This is the roll control on the left wing of a small survey aircraft, 2,000 a year.

Measure from the hinge line at the control horn: x outboard, y aft, z up, in mm.

- The gap in the wing runs from x -83 to 181. Its front face is upright, 0.5 ahead of the hinge line.
- It continues the wing's section: flat underside at z -6, top near z 6 at the hinge, trailing edge at y 46.
- Three hinges at x -58, 57 and 162: knuckles up to 4 wide, with shanks 2.4 across, glued in and reaching y 13.5.
- A horn below and a plate above, each 14 x 10, centred at y 9.5, clamp it with their faces 7 apart. Two bosses, up to 4.6 across and 9 apart, pass between them.
- Travel is 20° up and down.
- Air load is 0.07 N m about the hinge; a stalled servo pulls up to 23 N at the horn, 18 below the hinge.
- It must survive handling and grass.

A light surface that copies the wing's curve suits pressed foam. At this size it can be solid, about 13 g, so it needs no glued-on skin.

It is 262 mm long, which leaves 1 mm at each end of the gap. The nose comes to a point 0.5 mm behind the hinge line and slopes back at 32° above and below. That clears the wing at 20° of travel with room to spare. The trailing edge is 3.2 mm thick, the thinnest that fills in our moulds.

At the horn, flat seats leave 7.4 mm of foam between plates that stop 7 mm apart. The foam is squeezed by 0.4 mm and grips, while the bosses carry the screws' clamping force. Both seats are cut forward to y 2.5, so that they run out through the sloped nose. Seats that started at y 4, just ahead of the plates, would leave a lip of foam ahead of each, 1.2 mm thick at its root and thinner toward its edge, which wouldn't fill.

Each hinge has a notch 5 mm wide for its knuckle and a 2.5 mm hole for its shank, with a flared mouth to guide it in. The holes run along the chord, across the mould's opening, so they are drilled in a jig.

CAD program (build123d, mm):

```python
"""Left aileron."""

import functools
import math
from collections import namedtuple
from itertools import accumulate, pairwise
from build123d import *

SUB, KEEP = Mode.SUBTRACT, Mode.INTERSECT
UP = (Align.CENTER, Align.CENTER, Align.MIN)
EDGE = 3.2  # trailing edges: the thinnest wall that the foam fills
WING_Z = 190
WING_ROOT = (0, 0, 250, 25, 0)
WING_BREAK = (810, 8, 224, 21, 0)
NOSE_HEIGHT = 0.28  # of the thickness; the section is flat-bottomed
FOIL_ENTRY = [(0.056, 0), (0.026, 0.035), (0.007, 0.14), (0, NOSE_HEIGHT)]
FOIL_TOP = [(0.012, 0.5), (0.04, 0.66), (0.1, 0.83), (0.2, 0.96), (0.31, 1), (0.45, 0.96), (0.6, 0.83), (0.8, 0.53)]
SURFACE_CHORD, HINGE_Z = 46, 6
FLAP_HORN = 177
FLAP_HINGES = (130, 250, 375)
AILERON, AILERON_HORN, AILERON_HINGES = (540, 804), 623, (565, 680, 785)
TAIL_Z = 305
RUDDER_FOOT = (800, 110)
RUDDER_SWEEP = 8
RUDDER_HORN, RUDDER_HINGES = 40, (14, 90, 164)
ELEVATOR_Y = 832
ELEVATOR_HORN, ELEVATOR_HINGES = 26, (-225, -75, 75, 225)
HINGE_GAP, BEVEL = 0.5, 32
HINGE_D, HINGE_NOTCH, HINGE_DEPTH, HINGE_MOUTH = 2.5, (5, 3.5), 11, 3.5
HORN_SEAT = 3.5
HORN_BASE = (14, 10, 1.5)
HORN_Y = 9.5
HORN_PITCH = 9
HORN_BOSS = (4.6, 4.2)
HORN_SQUEEZE = 0.2
SEAT_RUN_OUT = 1.5  # the seats' cuts run on forward through the sloped nose, or a lip too thin to fill would stand there
LONG_ROD, SHORT_ROD = 80, 70  # from the arm's hole to the horn's
SWEEP = math.degrees(math.atan((WING_ROOT[2] - WING_BREAK[2]) / WING_BREAK[0]))
WING = Pos(0, 0, WING_Z)
RUDDER_AXIS = Pos(0, *RUDDER_FOOT) * Rot(-RUDDER_SWEEP, 0, 0) * Rot(0, -90, 0)


def outline(points, mode=Mode.ADD):
    """A polygon in the open sketch, whichever way its points run."""
    area = sum(a[0] * b[1] - b[0] * a[1] for a, b in zip(points, [*points[1:], points[0]]))
    Polygon(*(points if area > 0 else points[::-1]), align=None, mode=mode)


def wing_row(x):
    return tuple(a + (b - a) * x / WING_BREAK[0] for a, b in zip(WING_ROOT, WING_BREAK))


def hinge_y(x):
    return wing_row(x)[2] - SURFACE_CHORD


def foil_curve(x, lead, trail, thick, rise):
    shape = [*FOIL_ENTRY, *FOIL_TOP, (1, EDGE / thick)]
    run = [0, *accumulate(math.hypot(b[0] - a[0], (b[1] - a[1]) / 10) for a, b in pairwise([*FOIL_ENTRY, *FOIL_TOP, (1, 0.12)]))]
    return Edge.make_spline([Vector(x, lead + f * (trail - lead), rise + h * thick) for f, h in shape], parameters=run)


def foil(*row):
    curve, corner = foil_curve(*row), Vector(row[0], row[2], row[4])
    return Wire([curve, Edge.make_line(curve @ 1, corner), Edge.make_line(corner, curve @ 0)])


Link = namedtuple("Link", "name piece frame hand rod drop arm turn hinges travel")


def wing_link(name, piece, side, horn, hinges, rod, arm, travel):
    frame = WING * Pos(side * horn, hinge_y(horn), HINGE_Z) * Rot(0, 0, -side * SWEEP)
    return Link(name, piece, frame, side, rod, 0, arm, 1, [side * (x - horn) for x in hinges], travel)


LINKS = [
    wing_link("left aileron", "Left aileron", 1, AILERON_HORN, AILERON_HINGES, LONG_ROD, 0, (-20, 20)),
    wing_link("right aileron", "Right aileron", -1, AILERON_HORN, AILERON_HINGES, LONG_ROD, 0, (-20, 20)),
    wing_link("left flap", "Left flap", 1, FLAP_HORN, FLAP_HINGES, SHORT_ROD, 20, (0, 30)),
    wing_link("right flap", "Right flap", -1, FLAP_HORN, FLAP_HINGES, SHORT_ROD, 20, (0, 30)),
    Link("elevator", "Elevator", Pos(ELEVATOR_HORN, ELEVATOR_Y, TAIL_Z), 1, SHORT_ROD, -35, 180, -1, [x - ELEVATOR_HORN for x in ELEVATOR_HINGES], (-20, 20)),
    Link("rudder", "Rudder", RUDDER_AXIS * Pos(RUDDER_HORN, 0, 0), 1, SHORT_ROD, -4.5, 0, 1, [x - RUDDER_HORN for x in RUDDER_HINGES], (-25, 25)),
]
AILERON_LINK = LINKS[0]


def hinge_cuts(way, holes=True):
    """The knuckle's notch and the leaf's hole, ahead of (-1) or behind (1) the hinge line."""
    width, depth = HINGE_NOTCH
    with BuildPart() as cuts:
        Box(width, 2 * depth, 40)
        if holes:
            Cylinder(HINGE_D / 2, depth + HINGE_DEPTH, rotation=(-90 * way, 0, 0), align=UP)
            with Locations((0, way * depth, 0)):  # lead-in
                Cone(HINGE_MOUTH / 2, HINGE_D / 2, (HINGE_MOUTH - HINGE_D) / 2, rotation=(-90 * way, 0, 0), align=UP)
    return cuts.part


@functools.cache
def wing_panel():
    return Solid.make_loft([foil(*wing_row(WING_BREAK[0] * k / 8)) for k in range(9)])


def finish_surface(link, drilled):
    """Flat seats for the horn and its backing plate, holes for the plate's bosses, and the hinges' notches."""
    width, length, half = HORN_BASE[0] + 2, HORN_BASE[1] + 1, HORN_SEAT + HORN_SQUEEZE
    with Locations((0, HORN_Y, 0)):
        Box(width, length, 2 * half)
        with Locations((0, -SEAT_RUN_OUT / 2, half + 5), (0, -SEAT_RUN_OUT / 2, -half - 5)):
            Box(width, length + SEAT_RUN_OUT, 10, mode=SUB)
        with GridLocations(HORN_PITCH, 0, 2, 1):
            Cylinder(HORN_BOSS[0] / 2, 20, mode=SUB)
    for x in link.hinges:
        add(hinge_cuts(1, drilled).moved(Pos(x, 0, 0)), mode=SUB)


drilled = True
link = AILERON_LINK
ends = AILERON
horn = AILERON_HORN
drilled = drilled

lean = 12 * math.tan(math.radians(BEVEL))
with BuildPart() as surface:
    add(wing_panel().moved(link.frame.inverse() * WING))
    with BuildSketch(Plane.YZ.offset(ends[0] - horn + 1)):
        outline([(HINGE_GAP, 0), (HINGE_GAP + lean, -12), (60, -12), (60, 12), (HINGE_GAP + lean, 12)])
    extrude(amount=ends[1] - ends[0] - 2, mode=KEEP)
    finish_surface(link, drilled)

result = surface.part
```
